Users operate a laboratory analyzer with wet, gloved fingers through the skin of its sloping keypad. The part is that skin.

Coordinates in millimetres on the panel: x across, s up the slope.

- Flat panel available: x 160 to 346, s 2 to 121.
- Twenty switches, their tops 0.6 above the panel: x 194 and 226 at s 23 and 45; x 253, 268.5, 284 and 311 at s 23, 38, 53 and 68.
- The switches at x 194, 226 and 311 serve main commands and need wider keys.
- A switch clicks at 1.5 N after 0.15 of travel. None may be pressed at rest.
- Switch board: 154 × 66, centred at (252.5, 46.5), in a pocket that it shares with the display lens. At the panel's face the pocket is open from x 175 to 330 and from s 10.7 to 100.
- Display lens: 154 × 19, centred at (252.5, 90), flush with the panel; its text must stay clear.
- Needed yearly: 400.

The skin must flex at twenty places and shrug off buffer, which suits polyester (PET) film 0.25 mm thick. It is drawn warm over a plate carrying the key shapes, then routed to outline. That plate is the only form tool, a modest one for this volume.

Each key is embossed 0.7 mm. Its underside then lies 0.1 mm above the switch, so nothing is pressed at rest and a short push reaches the click. Sloping key edges let the film draw without tearing. Keys are 11.5 mm high; main commands get 26 mm width and the twelve others 12 mm, which leaves at least 3 mm between neighbours.

The outline is 181 × 114 mm with 2 mm corners. It gives about 13 mm of glued land on the panel at each side of the pocket, and 6.7 mm at its foot: the pocket opens down to s 10.7, and the film runs on to s 4. A film that ended at s 11 would leave a 0.3 mm slit where buffer can run in to the switches. The display cut-out, 148 × 13 mm, overlaps the lens by 3 mm all round and so hides its edge.

The film adds its own stiffness to the click; the force at the key is to be tested.

The part in FreeCAD (millimetres):

```python
"""Keypad overlay."""

import math

import FreeCAD as App
import Part
from FreeCAD import Vector

OVERLAY, OVERLAY_AT, FILM_T = (181, 114), (252.5, 61), 0.25  # its foot is glued to the panel below the pocket
DISPLAY, DISPLAY_AT = (148, 13), (252.5, 90)
POCKET = 2
KEY_ROWS, KEY_H, WIDE_KEY, SMALL_KEY = [23, 38, 53, 68], 11.5, 26, 12
KEYS = [(x, s, WIDE_KEY) for x in (194, 226) for s in (23, 45)] + [(x, s, SMALL_KEY) for x in (253, 268.5, 284) for s in KEY_ROWS] + [(311, s, WIDE_KEY) for s in KEY_ROWS]
SWITCH_H = 1.6
KEY_GAP = 0.1
THIN = 1.0

EMBOSS = THIN + SWITCH_H + KEY_GAP - POCKET


def rounded_plate(size, at, radius):
    """A plate of film thickness with rounded corners, centred on at."""
    w, h = size
    plate = Part.makeBox(w, h, FILM_T, Vector(at[0] - w / 2, at[1] - h / 2, 0))
    corners = [e for e in plate.Edges if abs(e.BoundBox.ZLength - FILM_T) < 0.01]
    return plate.makeFillet(radius, corners)


def key_pads(grow, low):
    """The embossed keys as solids that stand on z = low."""
    inset = EMBOSS * math.tan(math.radians(35))
    pads = []
    for x, s, w in KEYS:
        a, b = w / 2 + grow, KEY_H / 2 + grow
        # a wedge tapers along its y axis, so it is turned upright
        pad = Part.makeWedge(-a, 0, -b, -b + inset, -a + inset,
                             a, EMBOSS, b, b - inset, a - inset)
        pad.Placement = App.Placement(Vector(x, s, low), App.Rotation(Vector(1, 0, 0), 90))
        pads.append(pad)
    return pads


film = rounded_plate(OVERLAY, OVERLAY_AT, 2)
film = film.cut(rounded_plate(DISPLAY, DISPLAY_AT, 1.6))
film = film.fuse(key_pads(FILM_T / 2, FILM_T)).removeSplitter()
film = film.cut(key_pads(0, 0)).removeSplitter()

result = film
Part.show(result)
```
